Drinks are served on this part of a small eighteenth-century-style table, and it also tips upright. Datum: its centre and its underside; 300 a year.

- A 420 mm tray lies flat on it, and small spills stay on it. The whole fits inside a circle of 680 mm.
- Two battens, 20 mm wide, run along y under it at x ±73. Their 4 mm screws come up at y −165, −80, −26, 70 and 165, and need 12 mm of wood.
- A catch is screwed under it with six 4 mm screws at x ±19, y 72, 94 and 116, also 12 mm deep. A lean on the table pulls on the front two with about 100 N each.
- It carries 200 N in the middle, where a plate 124 mm square supports it.
- Rooms vary from 35 to 65% humidity. The battens' screws allow it to move along y.
- The table has to be light: keep this part below 3 kg.

Since the screws allow movement along y, the grain runs along x. The top is an edge-glued mahogany panel, stained and varnished.

Eight lobes of 100 mm radius make it 600 mm across. The notches between them keep a 3.5 mm radius, so that a router cutter can reach them.

A dish 3 mm deep, inside a rim 10 mm wide, holds spills; its flat floor takes a tray of about 478 mm. The panel is 18 mm thick, which leaves 15 in the dish. The 12 mm pilots then have 3 mm of wood over them. A 15 mm panel would let them break through.

The edge is rounded to 12 mm below and 4 mm above, which makes it look thinner. These radii suit stock cutters. The panel is held on a vacuum table and routed from both sides, underside first.

The part in CadQuery (millimetres):

```python
"""Top."""

import math

import cadquery as cq

lobes, lobe_r, lobe_orbit = 8, 100, 200
notch_r = 3.5  # the creases between the lobes keep a cutter's radius
top_t, under_r, edge_r = 18, 12, 4
rim_w, dish_depth, cove_r, lip_r = 10, 3, 1.5, 1  # shallow dish inside a raised rim
batten_w = 20
batten_gap = 126
fixed_ys, slotted_ys = (-80, -26), (-165, 70, 165)  # two screws straddle the pivot, the others slide in slots as the top swells
batten_x = (batten_gap + batten_w) / 2
plate_w = 124
catch_l = 60
case_gap = 2
catch_y = plate_w / 2 + case_gap + catch_l / 2
catch_holes = [(x, catch_y + y) for x in (-19, 19) for y in (-22, 0, 22)]
top_pilot = (2.8, 12)


def polar(r, angle):
    return r * math.cos(angle), r * math.sin(angle)


def lobed(inset=0, z=0):
    half = math.pi / lobes
    lobe_x, lobe_y = polar(lobe_orbit, half)
    reach = lobe_r + notch_r  # from a lobe's centre to a notch's centre
    notch_x = lobe_x + math.sqrt(reach**2 - lobe_y**2)

    # where the notch runs into the lobe
    t = (lobe_r - inset) / reach
    join_x, join_y = lobe_x + (notch_x - lobe_x) * t, lobe_y * (1 - t)
    join_r, join_a = math.hypot(join_x, join_y), math.atan2(join_y, join_x)

    shape = cq.Workplane("XY", origin=(0, 0, z)).moveTo(*polar(join_r, -join_a))
    for i in range(lobes):
        a = 2 * half * i
        shape = shape.threePointArc(
            polar(notch_x - notch_r - inset, a), polar(join_r, a + join_a)
        ).threePointArc(
            polar(lobe_orbit + lobe_r - inset, a + half),
            polar(join_r, a + 2 * half - join_a),
        )
    return shape.close()


top = lobed().extrude(top_t)
top = top.faces("<Z").edges().fillet(under_r)
top = top.faces(">Z").edges().fillet(edge_r)
top = top.cut(lobed(rim_w, top_t - dish_depth).extrude(dish_depth))
top = top.faces("|Z").faces(">Z[1]").edges().fillet(cove_r)
top = top.faces(">Z").wires(cq.selectors.LengthNthSelector(0)).edges().fillet(lip_r)

pilots = (
    cq.Workplane("XY")
    .pushPoints(catch_holes + [(x, y) for x in (-batten_x, batten_x) for y in fixed_ys + slotted_ys])
    .circle(top_pilot[0] / 2)
    .extrude(top_pilot[1])
)

result = top.cut(pilots)
```
